Needed: the front cap of a robot's spring balancer, 200 a year. It closes the cast housing and takes the full push of three nested springs, up to 27.5 kN.

Measure from the housing's front face. That face is 286 mm across with a 242 mm mouth, and has twelve M10 threads on a 260 mm circle. The springs are 232, 176 and 130 mm in outside diameter, and must bear 6, 12 and 18 mm ahead of the face. A rod guide comes in from inside. Its flange, 98 mm across, bears 18 mm ahead of the face and is held by six M8 screws on an 82 mm circle; its 63.94 mm spigot must be centred. The rod's eye comes within 40 mm of the face. Dust and splashes reach the outside.

The springs must push in line with the guide, so everything that centres them should come from one chucking. I turn the cap from C45, with spigot, spring recesses and guide bore cut together, and paint the outside.

Three recesses, 234, 178 and 132 mm across, hold each spring with 1 mm of play all round. Their floors lie 6, 12 and 18 mm ahead of the housing's face. With a cap 34 mm thick that leaves 28, 22 and 16 mm of steel behind them, and 6 mm to the rod's eye.

A spigot of 241.8 mm, 8 mm long, centres the cap in the housing. Twelve M10 screws take 2.3 kN each; their heads are sunk 16 mm. The guide sits in a 64 mm bore, and its M8 threads run through the 16 mm web.

The springs push with over 11 kN even when the rod is right in, and with up to 27.5 kN when it is out. They would throw the cap at the rod's eye if someone undid its twelve M10 screws, and a plain cap wouldn't warn of that. So its outer face bears the words "SPRINGS LOADED - OPEN ONLY IN A PRESS", engraved 0.5 mm deep in 8 mm letters on a 170 mm circle, clear of the screw heads and the guide's threads. The letters are filled in black over the white paint, so that they are easily read.

CAD program (FreeCAD, mm):

```python
"""Balancer cap."""

import math
import FreeCAD as App
import Part
from FreeCAD import Vector

CLEAR = {3: 3.4, 5: 5.5, 6: 6.6, 8: 9, 10: 11, 12: 13.5, 16: 17.5, 20: 22}
COUNTERBORE = {5: 10, 6: 11, 8: 15, 10: 18, 12: 20, 16: 26, 20: 33}
SHELL_D = 286
SHELL_FRONT = 272
SHELL_MOUTH = 242
FRONT_CAP_T = 34
FRONT_RING = (12, 10, 260)
SPRINGS = {"outer": (232, 22.5, 7.5, 7), "middle": (176, 17.5, 10.25, 1), "inner": (130, 13, 14.25, -5)}  # outside diameter, wire, active coils, step in seat and cap; ends ground
GUIDE_D = 64
GUIDE_RING = (6, 8, 82)
SPRING_TO = SHELL_FRONT + 18


def ring(z, pattern, start=0.5):
    """The spots of a screw ring."""
    count, _, circle = pattern
    angles = [2 * math.pi / count * (k + start) for k in range(count)]
    return [Vector(circle / 2 * math.cos(a), circle / 2 * math.sin(a), z) for a in angles]


def sunk(spots, thread, depth, head, above=12):
    """Counterbored holes for cap screws."""
    cutters = []
    for spot in spots:
        cutters.append(Part.makeCylinder(CLEAR[thread] / 2, depth + 1, spot - Vector(0, 0, depth + 1)))
        cutters.append(Part.makeCylinder(COUNTERBORE[thread] / 2, head + above, spot - Vector(0, 0, head)))
    return cutters


def tapped(spots, thread, depth):
    return [Part.makeCylinder(thread / 2, depth + 4, spot - Vector(0, 0, depth + 1)) for spot in spots]


def stepped(steps, edge, inside=False):
    """The (radius, z) outline of turned steps, with each edge chamfered; a step may give its own upper and lower chamfer, or a cone as (radial, along)."""
    sense, points = -1 if inside else 1, []
    for k, (d, low, high, *own) in enumerate(steps):
        proud = [not 0 <= n < len(steps) or sense * (d - steps[n][0]) > 2 * edge for n in (k - 1, k + 1)]
        top, foot = (size if isinstance(size, tuple) else (size, size) for size in (*own, edge, edge)[:2])
        points += [(d / 2 - sense * foot[0], low), (d / 2, low + foot[1])] if proud[0] else [(d / 2, low)]
        points += [(d / 2, high - top[1]), (d / 2 - sense * top[0], high)] if proud[1] else [(d / 2, high)]
    return points


def section(outside, inside, edge=0.8):
    """The half section of a turned piece, to be revolved about z."""
    outer = stepped(outside, edge)
    inner = stepped(inside, edge, True)
    points = [Vector(r, 0, z) for r, z in outer + inner[::-1]]
    return Part.Face(Part.makePolygon(points + points[:1]))


CAP_FLOOR = SPRING_TO - SHELL_FRONT
CAP_LEVELS = [-8, *(CAP_FLOOR + SPRINGS["inner"][-1] - step for *_, step in SPRINGS.values()), FRONT_CAP_T]
CAP_BORES = [*(outer + 2 for outer, *_ in SPRINGS.values()), GUIDE_D]  # each spring has its own recess
FRONT_CAP = ([(SHELL_MOUTH - 0.2, -8, 0), (SHELL_D, 0, FRONT_CAP_T, 12)], list(zip(CAP_BORES, CAP_LEVELS, CAP_LEVELS[1:])))  # outside and inside steps of (diameter, from, to) along z
FRONT_CAP_CUTS = [*sunk(ring(FRONT_CAP_T, FRONT_RING), 10, FRONT_CAP_T, 16),
                  *tapped(ring(FRONT_CAP_T, GUIDE_RING), 8, FRONT_CAP_T - CAP_FLOOR)]
WARNING, WARNING_D, WARNING_DEPTH = "SPRINGS LOADED - OPEN ONLY IN A PRESS", 170, 0.5  # engraved on the outer face, and filled in black after painting
LETTER_SIZE, LETTER_STEP = 11.2, 6  # type size, whose capitals are 8 high, and degrees from letter to letter

EM = 2048  # font units in the type size
LINE_MIDDLE = 709  # middle of the text line above the baseline, in font units
# Each letter's advance width and contours, in font units. A list within a contour is
# a smooth curve: two poles and a point on the curve, and so on.
LETTERS = {
    "S": (1300, [
        [(1096, 1444), (1096, 1247),
         [(981, 1302), (777, 1356), (682, 1356), (517, 1356), (338, 1228), (338, 1110), (338, 1011), (457, 910), (623, 879)],
         (745, 854),
         [(971, 811), (1186, 594), (1186, 412), (1186, 195), (895, -29), (614, -29), (508, -29), (269, 19), (141, 66)],
         (141, 274),
         [(264, 205), (500, 135), (614, 135), (787, 135), (975, 271), (975, 397), (975, 507), (840, 631), (686, 662)],
         (563, 686),
         [(337, 731), (135, 923), (135, 1094), (135, 1292), (414, 1520), (659, 1520), (764, 1520), (982, 1482), (1096, 1444)]]]),
    "P": (1235, [
        [(201, 1493), (657, 1493),
         [(908, 1493), (1165, 1266), (1165, 1047), (1165, 826), (908, 600), (657, 600)],
         (403, 600), (403, 0), (201, 0)],
        [(403, 1327), (403, 766), (657, 766),
         [(798, 766), (952, 912), (952, 1047), (952, 1181), (798, 1327), (657, 1327)]]]),
    "R": (1423, [
        [(909, 700),
         [(974, 678), (1097, 534), (1159, 408)],
         (1364, 0), (1147, 0), (956, 383),
         [(882, 533), (743, 631), (623, 631)],
         (403, 631), (403, 0), (201, 0), (201, 1493), (657, 1493),
         [(913, 1493), (1165, 1279), (1165, 1063), (1165, 922), (1034, 736), (909, 700)]],
        [(403, 1327), (403, 797), (657, 797),
         [(803, 797), (952, 932), (952, 1063), (952, 1194), (803, 1327), (657, 1327)]]]),
    "I": (604, [[(201, 1493), (403, 1493), (403, 0), (201, 0)]]),
    "N": (1532, [
        [(201, 1493), (473, 1493), (1135, 244), (1135, 1493), (1331, 1493),
         (1331, 0), (1059, 0), (397, 1249), (397, 0), (201, 0)]]),
    "G": (1587, [
        [(1219, 213), (1219, 614), (889, 614), (889, 780), (1419, 780), (1419, 139),
         [(1302, 56), (1020, -29), (860, -29), (510, -29), (115, 380), (115, 745),
          (115, 1111), (510, 1520), (860, 1520), (1006, 1520), (1269, 1448), (1380, 1378)],
         (1380, 1163),
         [(1268, 1258), (1016, 1354), (877, 1354), (603, 1354), (328, 1048), (328, 745),
          (328, 443), (603, 137), (877, 137), (984, 137), (1152, 174), (1219, 213)]]]),
    "L": (1141, [[(201, 1493), (403, 1493), (403, 170), (1130, 170), (1130, 0), (201, 0)]]),
    "O": (1612, [
        [(807, 1520),
         [(1121, 1520), (1497, 1099), (1497, 745), (1497, 392), (1121, -29), (807, -29),
          (492, -29), (115, 391), (115, 745), (115, 1099), (492, 1520), (807, 1520)]],
        [(807, 1356),
         [(587, 1356), (328, 1028), (328, 745), (328, 463), (587, 135), (807, 135),
          (1027, 135), (1284, 463), (1284, 745), (1284, 1028), (1027, 1356), (807, 1356)]]]),
    "A": (1401, [
        [(586, 1493), (815, 1493), (1384, 0), (1174, 0), (1038, 383), (365, 383), (229, 0), (16, 0)],
        [(700, 1294), (426, 551), (975, 551)]]),
    "D": (1577, [
        [(201, 1493), (616, 1493),
         [(1050, 1493), (1456, 1132), (1456, 748), (1456, 362), (1048, 0), (616, 0)],
         (201, 0)],
        [(403, 1327), (403, 166), (647, 166),
         [(956, 166), (1243, 446), (1243, 748), (1243, 1048), (956, 1327), (647, 1327)]]]),
    "E": (1294, [
        [(201, 1493), (1145, 1493), (1145, 1323), (403, 1323), (403, 881), (1114, 881),
         (1114, 711), (403, 711), (403, 170), (1163, 170), (1163, 0), (201, 0)]]),
    "-": (739, [[(100, 643), (639, 643), (639, 479), (100, 479)]]),
    "Y": (1251, [
        [(-4, 1493), (213, 1493), (627, 879), (1038, 1493), (1255, 1493),
         (727, 711), (727, 0), (524, 0), (524, 711)]]),
}


def smooth_edge(points):
    """A quadratic spline from the first point, by two poles to each next point on the curve."""
    poles, knots, span = [points[0]], [0.0], 1.0
    for k in range(0, len(points) - 1, 3):
        if k:
            span *= points[k].distanceToPoint(points[k + 1]) / points[k].distanceToPoint(points[k - 1])
        poles += points[k + 1:k + 3]
        knots += [knots[-1] + span, knots[-1] + 2 * span]
    poles.append(points[-1])
    curve = Part.BSplineCurve()
    curve.buildFromPolesMultsKnots(poles, [3] + [1] * (len(knots) - 2) + [3], knots, False, 2)
    return curve.toShape()


def letter_face(letter, size):
    """A letter in the XY plane, centred on its advance width and its text line."""
    width, contours = LETTERS[letter]

    def spot(point):
        return Vector((point[0] - width / 2) * size / EM, (point[1] - LINE_MIDDLE) * size / EM, 0)

    wires = []
    for contour in contours:
        edges, here = [], contour[0]
        for item in contour[1:] + contour[:1]:
            if isinstance(item, list):
                edges.append(smooth_edge([spot(p) for p in [here] + item]))
                here = item[-1]
            elif item != here:
                edges.append(Part.LineSegment(spot(here), spot(item)).toShape())
                here = item
        wires.append(Part.Wire(edges))
    return Part.makeFace(wires, "Part::FaceMakerBullseye")


piece = section(*FRONT_CAP).revolve(Vector(0, 0, 0), Vector(0, 0, 1), 360)
for cutter in FRONT_CAP_CUTS:
    piece = piece.cut(cutter)

# the warning reads clockwise, with its letters' feet toward the rod
engraving = []
for k, letter in enumerate(WARNING):
    if letter != " ":
        solid = letter_face(letter, LETTER_SIZE).extrude(Vector(0, 0, -WARNING_DEPTH))
        solid.translate(Vector(0, WARNING_D / 2, FRONT_CAP_T))
        solid.rotate(Vector(0, 0, 0), Vector(0, 0, 1), ((len(WARNING) - 1) / 2 - k) * LETTER_STEP)
        engraving.append(solid)
piece = piece.cut(engraving)

result = piece
Part.show(result)
```
